Seal for the joint between a plastic case and its metal back, on a mains supply that must stand water jets (IPX5) outdoors at 5 to 45 °C.

Datum: middle of the case, x across, y up. The rim is flat and 2.5 mm wide. Its outside runs through corners at (±78, −68) R14, (±100, −56) R12, (±100, 48) R8 and (±54, 80) R8. Four screws, well inside the rim, draw the parts together until hard stops leave a 2 mm gap. A rib on the back stands 3 mm in from the rim's outside, all the way round. The case is plastic and bows if the seal pushes hard. We build 5,000 a year.

The stops fix the gap at 2 mm, so thickness sets the squeeze. I take 3 mm closed-cell foam, which is pressed by a third. Solid rubber squeezed as far would push much harder and bow the rim between the four screws. Closed cells do not soak up water.

The ring is 2.5 mm wide, as the rim is, and lies 0.2 mm in from its outer edge. That leaves 0.3 mm to the rib inside, which keeps the soft ring from wandering inward during assembly.

It is flat and of one thickness, so a steel-rule die cuts it from sheet in one piece, without a joint that could leak.

CAD program (FreeCAD, mm):

```python
"""Supply gasket. Closed-cell EPDM foam, squeezed by a third when the hard stops meet."""

import math
import FreeCAD as App
import Part
from FreeCAD import Vector

WALL = 2.5  # injection mouldings
SUPPLY_W = 200
SUPPLY_BOTTOM = -68
SUPPLY_PEAK = 80
SUPPLY_GASKET_T = 3


def mirrored(half):
    return half + [(-x, y, radius) for x, y, radius in reversed(half)]


def outline(points, inset=0):
    """Rounded convex corners (x, y, radius), anticlockwise, moved inward."""
    spots = [Vector(x, y, 0) for x, y, radius in points]
    arcs = []
    for k, p in enumerate(points):
        here = spots[k]
        a = (here - spots[k - 1]).normalize()
        b = (spots[(k + 1) % len(spots)] - here).normalize()
        corner = here + Vector(-a.y - b.y, a.x + b.x, 0) * (inset / (1 + a.dot(b)))
        radius = p[2] - inset
        half = (math.pi - a.getAngle(b)) / 2
        reach, crown = radius / math.tan(half), radius / math.sin(half) - radius
        arcs.append((corner - a * reach, corner + (b - a).normalize() * crown, corner + b * reach))
    edges = []
    for k, arc in enumerate(arcs):
        edges.append(Part.Arc(*arc).toShape())
        edges.append(Part.makeLine(arc[2], arcs[(k + 1) % len(arcs)][0]))
    return Part.Face(Part.Wire(edges))


def supply_corners(top):
    half = SUPPLY_W / 2
    return mirrored([(half - 22, SUPPLY_BOTTOM, 14), (half, SUPPLY_BOTTOM + 12, 12), (half, 48, 8), (54, top, 8)])


def supply_section(top, inset=0):
    return outline(supply_corners(top), inset)


height = Vector(0, 0, SUPPLY_GASKET_T)
part = supply_section(SUPPLY_PEAK, 0.2).extrude(height)
part = part.cut(supply_section(SUPPLY_PEAK, WALL + 0.2).extrude(height))

result = part
Part.show(result)
```
